- Joins a chain stay and a seat stay at the back of a steel BMX frame and holds one end of the rear axle.
- Datum: axle centre, x forward, y up.
- Axle: 14 mm. It must slide at least 3 mm forward and 8 mm back to tension the chain, and leave the frame rearwards.
- The hub bears on the inner face over 22 mm diameter; a 28 mm washer and nut clamp the outer face.
- Chain stay: its centre line runs from the axle, 7.8° above forward. Seat stay: its centre line starts at (0, 15) and rises at 40.8°.
- Both stays are steel, will be slotted to this part's thickness and welded on. The slots take it up to 43 mm (chain stay) and 35 mm (seat stay) from those starting points.
- Load: up to 2.9 kN forward from the chain.
- Outdoors, coated with the frame.
- 40,000 a year, left and right together.

Everything this piece does lies in one plane, so it is a flat plate. It has no handed features, and one part serves both sides. I blank it from 6 mm S355, which welds to the stays, with the slot cut in the same outline.

The slot is 14.3 mm wide and open at the back. Its front end lets the axle go 4 mm forward of the datum. With the axle 8 mm back, its rear edge is still 4 mm inside the plate. If the nut slips and the axle reaches the slot's end, 2.9 kN on 14 x 6 mm is only 35 MPa.

The two front edges are cut square to their stays and end just short of the slot limits, so each stay's prongs lie along both faces for welding. Below the slot nearly 12 mm of plate remains. Outer corners are rounded, R8 round the axle and R3 at the stays, which suits blanking; only the slot's mouth keeps square ones.

The model, in CadQuery:

```python
"""Dropout."""

import cadquery as cq

DROPOUT_T = 6
REAR_AXLE = (14, 170)

slot_w = REAR_AXLE[0] + 0.3

plate = (
    cq.Workplane("XY")
    .polyline([(-19, -19), (13, -19), (44, -7), (40.5, 18), (34, 28), (16, 48.5), (-19, 15)])
    .close()
    .extrude(DROPOUT_T)
)
plate = plate.edges("|Z").filter(lambda e: e.Center().x < 15).fillet(8)
plate = plate.edges("|Z").filter(lambda e: e.Center().x > 15).fillet(3)

# the axle slides in here to tension the chain
slot = cq.Workplane("XY").center(-16, 0).slot2D(40 + slot_w, slot_w).extrude(DROPOUT_T)

result = plate.cut(slot)
```
